In a robot vacuum's dust bin, a pleated filter clogs early unless coarse dust is caught before it. This piece is that first stage, and owners take it out to clean it.

- It stands upright across the bin. The bin's inside there is 50.1 mm wide at the floor and 51.2 mm wide 51.8 mm higher, where the lid begins. The lower corners are rounded with 1.1 mm.
- Guides leave 3 mm for it along the air's way, between the filter and a thin mesh that is fixed to it.
- No air may pass round it, and it must stay put when the bin is tipped out.
- A blocked bin can put 6,500 Pa across it. The filter's frame backs it.
- It goes in and out by hand, without tools.
- 300,000 a year, spares aside.

Open-cell foam lets air through its whole depth and can be squeezed, so it can be its own seal. I cut it from 3 mm sheet with a steel-rule die, which costs far less than a mould.

The outline follows the bin's tapered section but is 0.6 mm larger at each side and at the top: 51.2 mm wide below, 52.3 mm above and 52.4 mm high. That squeeze closes the edges and holds the sponge, with its mesh, in a tipped bin. Cut to the bin's exact size, it could leave gaps and fall out. The corners have a 1.1 mm radius, like the bin's.

If it clogs fully, 6,500 Pa on about 2,620 mm² push with 17 N. The foam can't carry that alone, so it relies on the filter right behind it.

The model, in build123d:

```python
"""Filter sponge, drawn lying flat: the bin's height z runs along y here, with the bin's floor at y = 18.2 and the middle of its width at x = 86.2."""

from math import radians, tan
from build123d import *

FLOOR = 3
DRAFT = 0.6
BELLY_Z = 13
FLOOR_Z = BELLY_Z + FLOOR
BIN, BIN_Z, BIN_T = (58.4, 114, -52, 88), 72, 2.2
FILTER_TOP = 70
FILTER_Y = (-44, -34, -31, -30.5)  # pleats, sponge, mesh


def outline(points, r=0):
    """A face on XY through the corners (x, y) or (x, y, radius)."""
    face = Face(Wire.make_polygon([(p[0], p[1], 0) for p in points]))
    for p in points:
        if radius := p[2] if len(p) > 2 else r:
            face = face.fillet_2d(radius, [face.vertices().sort_by_distance((p[0], p[1], 0))[0]])
    return face if face.normal_at().Z > 0 else -face


BIN_MID_X = (BIN[0] + BIN[1]) / 2


def bin_lean(z):
    return (BIN_Z - z) * tan(radians(DRAFT))


def filter_sketch(over=0):
    """The bin's inner section in (x, z), larger by over at its sides and top."""
    z0, z1 = FLOOR_Z + BIN_T, FILTER_TOP + over
    inner = lambda z: (BIN[1] - BIN[0]) / 2 - BIN_T - bin_lean(z) - 0.02 + over
    return outline([(BIN_MID_X - inner(z0), z0), (BIN_MID_X + inner(z0), z0), (BIN_MID_X + inner(z1), z1), (BIN_MID_X - inner(z1), z1)], BIN_T / 2)


sketch = filter_sketch(0.6)
thickness = FILTER_Y[2] - FILTER_Y[1]

with BuildPart() as sheet:
    extrude(sketch, amount=thickness, dir=(0, 0, 1))

result = sheet.part
```
